Pairs of M4 cap screws clamp an adjustable gear carrier under the roof of a rotary stage. A plate under each pair bridges the open slot that the screws pass through. The origin is midway between the two screws, on the roof's surface.
- Screws: M4, heads 7 mm across and 4 high, 12 mm apart along the slot.
- Slot: 5 mm wide, open at one end. The screws, and the plate with them, shift 0.5 mm to either side.
- Room: a notch 11 mm wide with 2 mm corner radii. It is closed 11.5 mm from the origin at one end; at the other a bracket stands 10.5 mm away.
- The turning table passes 6 mm above the roof, over one of the screw heads.
- Indoor use; the plate stays in sight.
- Two per stage, so 600 a year.

On its own, a 7 mm screw head would bear on only 1 mm of aluminium at each side of the 5 mm slot. A plate 10 mm wide bears on 2.5 mm at each side and can still shift 0.5 mm either way in the notch.

Height limits the thickness: 6 mm less the 4 mm head leaves 2 mm. Sheet of 1.52 mm keeps the heads about 0.5 mm below the table.

The plate is 19.5 mm long, which carries both heads and clears the notch's end and the bracket. Corners of 3 mm radius clear the notch's 2 mm ones. The holes are 4.3 mm, so the plate follows its screws closely.

Stainless 304 needs no coating. The outline is flat and has only two holes, so it is laser-cut, then tumbled to take off the burr.

CAD program (CadQuery, mm):

```python
"""Clamp plate."""

import cadquery as cq

CLAMP_PITCH = 12
PLATE_W, PLATE_L, PLATE_T, PLATE_R, PLATE_HOLE = 10, 19.5, 1.52, 3, 4.3

plate = (
    cq.Workplane("XY")
    .box(PLATE_W, PLATE_L, PLATE_T, centered=(True, True, False))
    .edges("|Z")
    .fillet(PLATE_R)
    .faces(">Z")
    .workplane(origin=(0, 0, 0))
    .pushPoints([(0, -CLAMP_PITCH / 2), (0, CLAMP_PITCH / 2)])
    .hole(PLATE_HOLE)
)

result = plate
```
